If the control fails, the forearm of a robot arm must be stopped 2° past the end of its ±155° travel. Design the fixed stop on the elbow's aluminium nose.

A lug on the forearm sweeps past the nose, between 57 and 77 mm from the axis of rotation. It starts 1 mm off the nose's face. A rib behind it passes 18 mm off the face, so everything must stay under that. The nose has a pocket 22 mm wide along the sweep, 20 mm high and 3 mm deep, with 3.5 mm corner radii, centred 67 mm from the axis. In its floor are two M5 threads, 11 mm apart along the sweep, for screws of class 12.9.

A rubber buffer is bonded over the part's two flanks. The worst blow is about 11 kN from either side, and only the rubber may need replacing after it. 400 a year.

The blow is sideways, and two M5 screws cannot take 11 kN in shear with any comfort. The block therefore sits in the pocket, whose wall carries the force. At about 11 kN of clamp each, the screws hold some 3 kN by friction. The rest presses on the pocket's flat side, 13 × 3 mm between its corner radii, at about 200 MPa. That may dent the aluminium, so a drop test must decide.

I mill it from S355 square bar and blacken it. It measures 21.9 × 19.9 mm with 3.5 mm corners, a fit with 0.1 mm of play, so it bears on the wall almost at once.

It is 17 mm high, 3 in the pocket and 14 proud, which gives the rubber most of the lug's length to meet. Counterbores 4 mm deep let the screw heads stand only 1 mm out, 3 mm under the passing rib. They leave just under 1 mm of wall at the top of each flank, which I accept because the rubber spreads the load.

The part in CadQuery (millimetres):

```python
"""J4 stop block. Its buffer takes an overrun at full speed, and is then replaced; the pocket's wall bears the blow.

The origin is the middle of the pocket's floor, 3 mm under the nose's face and 67 mm from the axis of rotation; x runs along the sweep, and z out of the nose.
"""

import cadquery as cq

CLEARANCE = {3: 3.4, 4: 4.5, 5: 5.5, 6: 6.6, 8: 9, 10: 11}
J4_STOP_WIDE, J4_STOP_LOW, J4_STOP_HIGH = 22, 57, 77
STOP_PLAY = 0.1
STOP_BLOCK_H = 17
STOP_BLOCK_CORNER = 3.5
STOP_BLOCK_SCREWS = 11

STOP_BLOCK = (J4_STOP_WIDE, J4_STOP_HIGH - J4_STOP_LOW)

result = (
    cq.Workplane("XY")
    .box(STOP_BLOCK[0] - STOP_PLAY, STOP_BLOCK[1] - STOP_PLAY, STOP_BLOCK_H, centered=(True, True, False))
    .edges("|Z")
    .fillet(STOP_BLOCK_CORNER)
    .faces(">Z")
    .workplane(origin=(0, 0, STOP_BLOCK_H))
    .rarray(STOP_BLOCK_SCREWS, 1, 2, 1)
    .cboreHole(CLEARANCE[5], 9, 4)
)
```
